A pushrod works an aileron through a 4 mm thick metal horn that passes through both of its shells, from 5 to 29 mm behind the hinge axis. The shells are only 1.5 mm thick, so the horn needs a support beside it, inside the aileron, that spreads its load into them. Inside, the shells form a nose of 16.5 radius about the axis, with straight sides that would meet 111 mm behind it. A fixed 4 mm hinge wire runs along the axis and must not touch. The rod pulls with 200 N at 40 mm from the axis, 350 N at the servo's peak. Twenty a year are needed.

The horn brings 8 N m, 14 at peak, to shells that are too thin to take it at a slot's edge. A short rib glued flat against the horn and round its rim to both shells spreads it.

Birch plywood 6 mm thick gives a wide glue edge and is laser-cut. The outline follows the shells with 0.1 mm for glue: a nose of 16.4 mm radius and sides that taper with the shells.

The rib ends 32 mm behind the axis, 3 mm past the horn. That backs the horn over its full 24 mm length, with a glue face about 28 mm high on average; any more would be weight far behind the hinge.

The hole on the axis is 5.5 mm, which leaves 0.75 mm round the wire. The rib turns about the wire without bearing on it.

The part in build123d (millimetres):

```python
"""Aileron horn rib."""

import math
from build123d import *

GLUE = 0.1
PLY = 6
HINGE_R = 18
PANEL = 2300
WING_AFT = (140, 91)  # chord behind the hinge at the root and at the tip
HORNS = [250, 1200, 1850]
CONTROL_WALL = 1.5
BLUNT = 1
BUSH_OD = 5.5
TAIL_PANEL = 790
TAIL_R = 12
TAIL_AFT = (120, 100)


def sin(angle):
    return math.sin(math.radians(angle))


def cos(angle):
    return math.cos(math.radians(angle))


def spaced(first, last, count):
    return [first + (last - first) * k / (count - 1) for k in range(count)]


def aft_chord(y, tail=False):
    (root, tip), span = (TAIL_AFT, TAIL_PANEL) if tail else (WING_AFT, PANEL)
    return root + (tip - root) * y / span


def control_side(y, inset=0, tail=False):
    """Half a control surface: its round nose as three points, and the point where its sides would meet."""
    radius, chord = TAIL_R if tail else HINGE_R, aft_chord(y, tail)
    wedge = math.degrees(math.asin((radius - BLUNT) / chord))
    nose = [Vector((radius - inset) * cos(a), y, (radius - inset) * sin(a)) for a in spaced(180, 90 - wedge, 3)]
    return nose, Vector((radius - inset) / sin(wedge), y, 0)


RIB_PLANE = Plane((0, 0, 0), x_dir=(1, 0, 0), z_dir=(0, -1, 0))  # sketch x is x, sketch y is z


def flat(points):
    return [Vector(p.X, p.Z, 0) for p in points]


HORN_RIB = 32
y = HORNS[1]
tail = False
length = HORN_RIB

nose, edge = control_side(y, CONTROL_WALL + GLUE, tail)
nose, edge = flat(nose), flat([edge])[0]
with BuildPart() as rib:
    with BuildSketch(RIB_PLANE):
        with BuildLine():
            ThreePointArc(nose[2], nose[0], (nose[2].X, -nose[2].Y))
            Polyline(nose[2], edge, (nose[2].X, -nose[2].Y))
        make_face()
        split(bisect_by=Plane.YZ.offset(length or edge.X - 18), keep=Keep.BOTTOM)
        Circle(BUSH_OD / 2, mode=Mode.SUBTRACT)
    extrude(amount=PLY / 2, both=True)

result = rib.part
```
